Five single-core cables leave a 250 A, 50 Hz tap-off box through this plate on its right wall. Positions are from the centre of the wall's window, which is 72 mm wide and 324 mm high.
- Three phases and neutral pass through M32 glands, 11 mm toward the door, at heights -136, -56, +24 and +104 mm. These are in line with their terminals.
- The earth core has an M25 gland, 14 mm toward the back, at +141 mm.
- Each core carries its current alone through its own hole. The plate must not heat up from that.
- Eight M6 studs stand 45.5 mm to each side, at heights ±57.2 and ±171.5 mm. Washers hold the plate 1.6 mm off the wall, over a foam seal that pushes with about 410 N.
- The box ends 57 mm toward the back and 184 mm up.
- IP55, and a 5 J blow.
- The installer must be able to take it off. 2,000 a year.

What decides the material is the single cores. A steel plate would close a magnetic ring round each 250 A conductor and heat up, so this plate is aluminium, 5052-H32.

It is flat, 2.66 mm thick, laser-cut and powder coated. At 110 x 362 mm it overlaps the window by 19 mm all round, which gives the seal its land and takes the studs in the middle of that band. It still ends 2 mm short of the box's back and 3 mm short of its top.

The gland holes are 32.3 and 25.3 mm, a little over the thread, so a gland drops in and is held by its own nut. They follow the terminals, so that stiff cores run straight to their lugs. The two closest glands are the neutral's and the earth's, with 15.9 mm of metal between their holes. The stud holes are 6.6 mm.

CAD program (CadQuery, mm):

```python
"""Gland plate. Aluminium, so that no steel closes round a single core."""

import cadquery as cq

CLEAR_6 = 6.6
POLES_Z = (80, 160, 240, 320)  # L3, L2, L1, N
GLAND_Y = 143
GLAND_Z = 216
GLAND_W = 110
GLAND_H = 362
GLAND_T = 2.66
GLAND_RIM = 19
GLANDS, GLAND_HOLE, PE_GLAND, PE_HOLE = [(132, z) for z in POLES_Z], 32.3, (157, 357), 25.3  # M32 glands, M25 for the earth core
GLAND_STUDS = [(s * (GLAND_W - GLAND_RIM) / 2, (i - 1.5) * (GLAND_H - GLAND_RIM) / 3) for s in (-1, 1) for i in range(4)]

plate = (
    cq.Workplane("XY")
    .rect(GLAND_W, GLAND_H)
    .extrude(GLAND_T)
    .edges("|Z")
    .fillet(8)
)

holes = cq.Workplane("XY").pushPoints(GLAND_STUDS).circle(CLEAR_6 / 2).extrude(GLAND_T)
for d, places in (GLAND_HOLE, GLANDS), (PE_HOLE, [PE_GLAND]):
    holes = holes.union(
        cq.Workplane("XY")
        .pushPoints([(y - GLAND_Y, z - GLAND_Z) for y, z in places])
        .circle(d / 2)
        .extrude(GLAND_T)
    )

result = plate.cut(holes)
```
